- A small light window in the deck of a bait boat. Four LEDs below it show the battery's charge to someone on the bank.
- It sits on a level pad with an opening of 8.2 x 13.2 mm through a 2.2 mm ABS wall. The pad gives room for a part up to 13.6 x 18.6 mm.
- The LEDs lie in a row along the long side, about 14 mm under the pad.
- Rain, spray and sun; knocks from tackle and from a boat bag. No water may pass.
- 20,000 a year. It has to be fitted from above, by hand.

Knocks and light together point to polycarbonate, moulded in translucent white. The window is a flange with a shallow plug under it. The flange measures 13 x 18 mm and laps the opening by about 2.4 mm all round, which leaves 13 x 18 − 8.2 x 13.2 = 126 mm² for a continuous bead of adhesive. That bead is both fastening and seal, so there are no screws or gasket.

The plug is 8 x 13 mm and 1 mm deep. It finds the opening with 0.1 mm of play at each side, so the window cannot be glued on askew. It is hollow, which leaves 1.8 mm over the LEDs where a solid plug would make it 3 mm.

The flange is 2 mm thick, with sides that lean 5 degrees and a 0.5 mm round on top, so tackle slides over it. It parts at the underside of the flange in a plain two-part mould.

The part in build123d (millimetres):

```python
"""Gauge window."""

from build123d import *

WINDOW_W = 13
WINDOW_L = 18
WINDOW_H = 2
WINDOW_LAP = 2.5

with BuildPart() as window:
    with BuildSketch():
        RectangleRounded(WINDOW_W, WINDOW_L, 1.2)
    extrude(amount=WINDOW_H, taper=5)
    fillet(window.edges().group_by(Axis.Z)[-1], 0.5)
    with BuildSketch():
        RectangleRounded(WINDOW_W - 2 * WINDOW_LAP, WINDOW_L - 2 * WINDOW_LAP, 1.2)
    extrude(amount=-1, taper=5)
    with BuildSketch(Plane.XY.offset(-1)):
        RectangleRounded(WINDOW_W - 2 * WINDOW_LAP - 2.6, WINDOW_L - 2 * WINDOW_LAP - 2.6, 0.6)
    extrude(amount=WINDOW_H - 0.8, taper=5, mode=Mode.SUBTRACT)

result = window.part
```
